A lithium pouch cell has to hang beside the damper inside a prosthetic shin.

Datum: midway between two M3 screw posts, on their faces; x to the inner side, y backward, z up.
1. Posts: 8 mm across, at z = 6 and -6.
2. Cell with its protection board: x 20 to 27, y 15.5 to 49.5, z -0.7 to 50.8; 26 g. A lead up to 2 mm thick leaves at the top. The cell is glued into its holder.
3. Damper: reaches up to 17.4 mm to each side of x = 0, and rocks to within 8 mm of the post faces. At the posts' height its front is a half round of 16.5 mm radius about x = 0.
4. Beside the damper, cell and holder together have x = 18 to 30.
5. A separate lid, 1.2 mm thick, will be glued on from the inner side.

The cell must not be pinched or pierced, and a cell fault must not set its holder alight. It is shaken at every step. 3,000 a year.

The posts are in front of the damper and the cell is beside it, so the part is a tray on an arm that passes round the damper's front. At 3,000 a year one moulding does both. Flame-retardant PA6 V0 answers the fire risk and is tough enough for the shaking.

The tray's floor is 1.5 mm thick, and its walls thin from 1.5 mm there to about 1.25 mm at the rim. The floor starts at x = 18.5, which leaves 1.1 mm to the damper at its widest. The rim is at x = 27.7, 0.7 mm above the cell, because a pouch cell can swell by a tenth with age, here 0.7 mm. A rim 0.3 mm above the cell would do while it is new, but the lid would later pinch it by 0.4 mm. The lid ends at x = 28.9, still inside the 30. The room has 0.4 mm round the cell's space at the rim, and 1° of draft. At the top it is 1.5 mm longer than the cell, for the lead, which leaves by a 2.4 mm hole.

The arm is 2.5 mm thick. It lies flat on the posts, with two 3.4 mm holes, then turns about 45° back to the tray. Its rear face stays at least 5.5 mm clear of the damper, which leaves room for low screw heads.

CAD program (FreeCAD, mm):

```python
"""Cell cradle. A tray for the cell, on an arm round the damper's front.

The origin lies 20 mm behind the brief's datum and 134 mm above it; the axes point the same way."""

import math
import FreeCAD as App
import Part
from FreeCAD import Vector

DRAFT, SHUT_DRAFT, SLIDE_DRAFT = 1, 3, 0.6  # of mouldings: on walls, where steel shuts on steel, and along a slide
CRADLE_Y = -20
CRADLE_SCREWS = (-128, -140)
CELL_T = 7
CELL_W = 34
CELL_L = 51.5
CELL_AT = (20, 12.5, -109)
CELL_PLAY = 0.3
CELL_SWELL = 0.7  # a pouch cell can thicken by a tenth with age; the lid must not pinch it
CRADLE_T = 1.5
CELL_FLOOR, CELL_ROOF = CELL_AT[2] - CELL_L / 2, CELL_AT[2] + CELL_L / 2 + 1.5
CELL_LEAD = Vector(CELL_AT[0] + CELL_T / 2, CELL_AT[1] - 10, CELL_ROOF)
TRAY_X, TRAY_RIM, TRAY_R = CELL_AT[0] - CRADLE_T, CELL_AT[0] + CELL_T + CELL_SWELL, 0.8
ARM_T, ARM_END, ARM_BEND, ARM_H, CRADLE_HOLE, CELL_LEAD_D = 2.5, -5, 11, 21, 3.4, 2.4


def cell_outline(x, play, inset=0):
    """The cell's room seen from the side, at x, drawn in by inset."""
    r = TRAY_R + max(play - CELL_PLAY, 0)
    dy = CELL_W / 2 + play - r
    dz = (CELL_ROOF - CELL_FLOOR) / 2 + play - r
    r -= inset
    arcs = []
    for i, (sy, sz) in enumerate([(1, 1), (-1, 1), (-1, -1), (1, -1)]):
        y, z = CELL_AT[1] + sy * dy, (CELL_FLOOR + CELL_ROOF) / 2 + sz * dz
        angles = [math.radians(90 * i + a) for a in (0, 45, 90)]
        arcs.append([Vector(x, y + r * math.cos(a), z + r * math.sin(a)) for a in angles])
    edges = []
    for i, points in enumerate(arcs):
        edges.append(Part.Arc(*points).toShape())
        edges.append(Part.LineSegment(points[2], arcs[(i + 1) % 4][0]).toShape())
    return Part.Wire(edges)


def cell_room(x, end, play):
    """The cell's room from x to end, narrowing with draft."""
    inset = abs(end - x) * math.tan(math.radians(DRAFT))
    return Part.makeLoft([cell_outline(x, play), cell_outline(end, play, inset)], True, True)


def arm_slice(plan):
    """A plan (x, y) at the height of the cradle's arm, with draft both ways from the tray's floor."""
    mid, half = sum(CRADLE_SCREWS) / 2, (ARM_H + 2) / 2
    end = half - 30 * math.tan(math.radians(SHUT_DRAFT))
    side = [(-30, -end), (0, -half), (30, -end), (30, end), (0, half), (-30, end)]
    points = [Vector(TRAY_X + x, CRADLE_Y - 30, mid + z) for x, z in side]
    arm = Part.Face(Part.makePolygon(points + points[:1])).extrude(Vector(0, 60, 0))
    points = [Vector(x, y, -200) for x, y in plan]
    return arm.common(Part.Face(Part.makePolygon(points + points[:1])).extrude(Vector(0, 0, 200)))


front, lean = CELL_AT[1] - CELL_W / 2 - CELL_PLAY, math.tan(math.radians(SLIDE_DRAFT))
reach, knee = ARM_BEND + front - CRADLE_Y, ARM_BEND - 0.4 * ARM_T
cradle = arm_slice([(ARM_END, CRADLE_Y), (ARM_BEND, CRADLE_Y), (reach - 4, front - 4), (reach - 4, front), (TRAY_X, front), (TRAY_X, CRADLE_Y + ARM_T + TRAY_X - knee),
                    (knee, CRADLE_Y + ARM_T + knee * lean), (ARM_END, CRADLE_Y + ARM_T + ARM_END * lean)])
cradle = cradle.fuse(cell_room(TRAY_X, TRAY_RIM, CELL_PLAY + CRADLE_T)).removeSplitter()
cradle = cradle.cut(cell_room(TRAY_RIM, CELL_AT[0], CELL_PLAY + 0.1))
for z in CRADLE_SCREWS:
    cradle = cradle.cut(Part.makeCylinder(CRADLE_HOLE / 2, 10, Vector(0, CRADLE_Y - 5, z), Vector(0, 1, 0)))
cradle = cradle.cut(Part.makeCylinder(CELL_LEAD_D / 2, 4 * CRADLE_T, CELL_LEAD - Vector(0, 0, 2 * CRADLE_T)))

result = cradle.removeSplitter()
Part.show(result)
```
